An actuator, built 500 times a year, needs one of these to carry its thrust from the piston to the load, up to 2.46 kN in push and pull, over a 300 mm stroke. Take the front of the barrel's cap as datum, with the actuator retracted: the piston's seat is 371 mm behind it and the load's end piece seats 10 mm in front. The piston has an M28 x 1.5 thread from 3 to 23 mm ahead of its seat, then a 30 mm pilot bore 6 mm long. The end piece has a 24.95 mm pilot 3 mm long and an M24 x 1.5 shank that ends 30 mm behind its seat. Inside runs a 16 mm ball screw with a 21.9 mm sleeve on its end; outside are a bronze bush of 30.04 mm bore and a wiper that meets workshop dust.

The sleeve on the screw sets the size. Drawn C45 tube with a 22.225 mm bore clears it by 0.16 mm a side and needs no boring over its length. With 30 mm outside, there is wall enough for a thread at each end.

The weakest section is the relief behind the M28 thread, 25.75 mm outside: 133 mm², or 2,457 / 133 = 18 MPa. Buckling is far off. With 323 mm beyond the bush and a free end, the limit is over 100 kN.

The length is 371 + 10 = 381 mm. Both ends are turned in the collet, and the outside is turned on a centre. It is then ground to 29.94 mm and hard chromed to running size, for the bush and against scratches from dust.

The front thread is 28 mm long behind a 25 mm pilot, 4 mm deep, which centres the end piece. The edges are chamfered, so the rod enters the piston's bore without scoring it.

The part in CadQuery (millimetres):

```python
"""Rod. z = 0 is its end on the piston's seat, 371 mm behind the front of the cap when retracted; z points forward to the load."""

import cadquery as cq

RELIEF, RELIEF_OVER, RELIEF_UNDER = 3, 0.5, 2.25  # a thread relief: long, over a female and under a male thread
LEAD_IN = 0.5
EDGE = 0.3
ROD_D = 30
ROD_L, ROD_PLAY = 381, 0.06  # as ground; its chrome brings it to f7
ROD_BORE, ROD_THREAD_D, ROD_THREAD_L = 22.225, 28, 21  # bore of the drawn tube; the thread is stronger than the tube's neck
ROD_PILOT_L, ROD_TAP_L = 4, 32  # for the tip
TIP_PILOT_D = 25
TIP_SHANK_D = 24


def half_section(*points):
    """The profile that a round piece is revolved from, through (diameter, z) points."""
    return cq.Workplane("XZ").polyline([(diameter / 2, z) for diameter, z in points]).close()


d, root, mouth = ROD_D - ROD_PLAY, ROD_THREAD_D - RELIEF_UNDER, ROD_L - ROD_PILOT_L
floor = ROD_L - ROD_TAP_L
shoulder = ROD_THREAD_L + RELIEF

rod = half_section(
    (ROD_BORE + 2 * LEAD_IN, 0),
    (ROD_THREAD_D - 4 * LEAD_IN, 0), (ROD_THREAD_D, 2 * LEAD_IN), (ROD_THREAD_D, ROD_THREAD_L),  # M28 x 1.5
    (root, ROD_THREAD_L), (root, shoulder),
    (d - 2 * LEAD_IN, shoulder), (d, shoulder + LEAD_IN),
    (d, ROD_L - EDGE), (d - 2 * EDGE, ROD_L),
    (TIP_PILOT_D + 2 * LEAD_IN, ROD_L), (TIP_PILOT_D, ROD_L - LEAD_IN), (TIP_PILOT_D, mouth),
    (TIP_SHANK_D, mouth), (TIP_SHANK_D, floor),  # M24 x 1.5
    (TIP_SHANK_D + RELIEF_OVER, floor), (TIP_SHANK_D + RELIEF_OVER, floor - RELIEF),
    (ROD_BORE, floor - RELIEF), (ROD_BORE, LEAD_IN),
).revolve(360, (0, 0, 0), (0, 1, 0))

result = rod
```
